A dry vacuum pump has two parallel rotor shafts. One design of end cap secures whatever sits last on each of the four shaft ends: the motor's core, a ball bearing, a gear or a gear hub.

- Datum: the outer face of that piece; on the hub, the floor of its recess. The shaft, 22 mm in diameter (25 mm in the bearing), stops 1 mm below it and has an M8 thread 20 mm deep.
- On the bearing, press on the inner ring only; it is 33.6 mm across.
- On the hub, enter a recess 33.5 mm in diameter and 2.5 mm deep.
- Keep the cap and all that holds it within 12 mm above the datum.
- Clamp with 5 kN. Running thrust is at most 300 N.
- Speed up to 3,480 rpm, at up to 100 °C, in perfluoropolyether oil or dry.
- 6,000 a year.

Four different seats share one cap, so the tightest of them sets its diameter. That is the bearing. A 33 mm cap would enter the hub's recess with 0.25 mm all round and, centred, would stay 0.3 mm inside the inner ring's edge. But the 9 mm hole lets it sit 0.5 mm off centre on the bolt, and then it would overhang the ring by 0.2 mm. So the cap is 32 mm in diameter, which keeps it 0.3 mm inside the edge even then, and leaves 0.75 mm all round in the hub's recess.

It is a flat ring, faced, drilled and parted from C45 bar, then phosphated. The 9 mm hole clears an M8 bolt. Because the shaft stops 1 mm short, the cap presses on the piece and not on the shaft.

That also means it bends. With the bolt's force at 5.5 mm radius and the seat at 14.25 mm, 5 kN x 8.75 mm / π on a section of 61.3 mm³ gives about 227 MPa, below the yield point of C45. An M8 bolt tightened fully would overload it, so the torque has to be set for 5 kN.

The thickness of 4 mm, a 0.8 mm lock washer and a 5.3 mm bolt head add up to 10.1 mm of the 12 mm allowed.

The part in CadQuery (millimetres):

```python
"""Shaft cap."""

import cadquery as cq

CLEAR = {3: 3.4, 4: 4.5, 5: 5.5, 6: 6.6, 8: 9}  # clearance holes
CAP_D = 32  # stays on the bearing's inner ring, even off centre on the bolt
CAP_T = 4

d = CAP_D
bore = CLEAR[8]
length = CAP_T

result = cq.Workplane("XY").circle(d / 2).circle(bore / 2).extrude(length)
```
